Trays of packaged chips ride on a sheet-metal pan 350 mm wide, and 650 times a year a fixed piece is needed that locates a tray's front edge and corners and stops a turned tray short. From the pan's front edge and centreline, the floor is flat from 3 back, the pallet's slides stand up 175.2 to either side, 3.4 holes for M3 screws lie 13 back and 169.5 to either side, and the tray's front edge belongs 22 back. The tray is 315 wide and wants 0.6 of side play; seen from the front, its near left corner is cut by 3 and the other three are square, its end tabs start 21.9 behind its front edge, and if it snags as the pallet is drawn back it pushes forward with up to 60 N, while its static has to drain into the pan.

A flat bar with an ear at each end can locate the edge and both corners, so the whole part is one laser-cut outline in 2.5 mm 5052 sheet. It stays bare, because anodising would insulate it from the tray and the pan. The edges are brushed.

The bar is 18 mm wide and lies from 4 to 22 back, 1 clear of the pan's bend. At 349 long it has 0.7 to spare at each slide. The ears stand 315.6 apart and reach 10 along the tray, well short of its tabs.

In the left corner a triangle with 2.8 mm legs fills the tray's 3 mm cut. A turned tray brings a square corner there and stops at least 2.2 short, even with all the side play at that end.

Two 3.4 holes, 339 apart, take the screws. With 60 N midway between them the bar sees 60 x 339 / 4 / (2.5 x 18² / 6) = 38 MPa, far below the sheet's yield.

The part in CadQuery (millimetres):

```python
"""Tray fence. The origin lies on the pan's floor and centreline, 13 behind its front edge, midway between the screw holes; x runs to the right, y back and z up."""

import cadquery as cq

TRAY_L = 315
BAY_PLAY, BAY_KEY = 0.6, 2.8  # the key fills the tray's pin-1 corner
PAN_W = 350
RUNNER_SCREW_X = 169.5
FENCE_L = PAN_W - 1
FENCE_T = 2.5
FENCE_W = 18
EAR_L = 10
EAR_R = 2
CLEARANCE = {3: 3.4, 4: 4.5, 5: 5.5, 6: 6.6}


def tray_bar(length):
    """A flat bar whose ears take the tray's two front corners."""
    bay = (
        cq.Workplane("XY")
        .center(0, (FENCE_W + EAR_L) / 2)
        .rect(TRAY_L + BAY_PLAY, EAR_L)
        .extrude(FENCE_T)
    )
    return (
        cq.Workplane("XY")
        .center(0, EAR_L / 2)
        .rect(length, FENCE_W + EAR_L)
        .extrude(FENCE_T)
        .edges("|Z")
        .fillet(EAR_R)
        .cut(bay)
    )


# a tray that is turned round doesn't seat
key = (
    cq.Workplane("XY", origin=(-(TRAY_L + BAY_PLAY) / 2, FENCE_W / 2, 0))
    .polyline([(0, 0), (BAY_KEY, 0), (0, BAY_KEY)])
    .close()
    .extrude(FENCE_T)
)

fence = (
    tray_bar(FENCE_L)
    .union(key)
    .faces(">Z")
    .workplane(origin=(0, 0, 0))
    .pushPoints([(-RUNNER_SCREW_X, 0), (RUNNER_SCREW_X, 0)])
    .hole(CLEARANCE[3])
)

result = fence
```
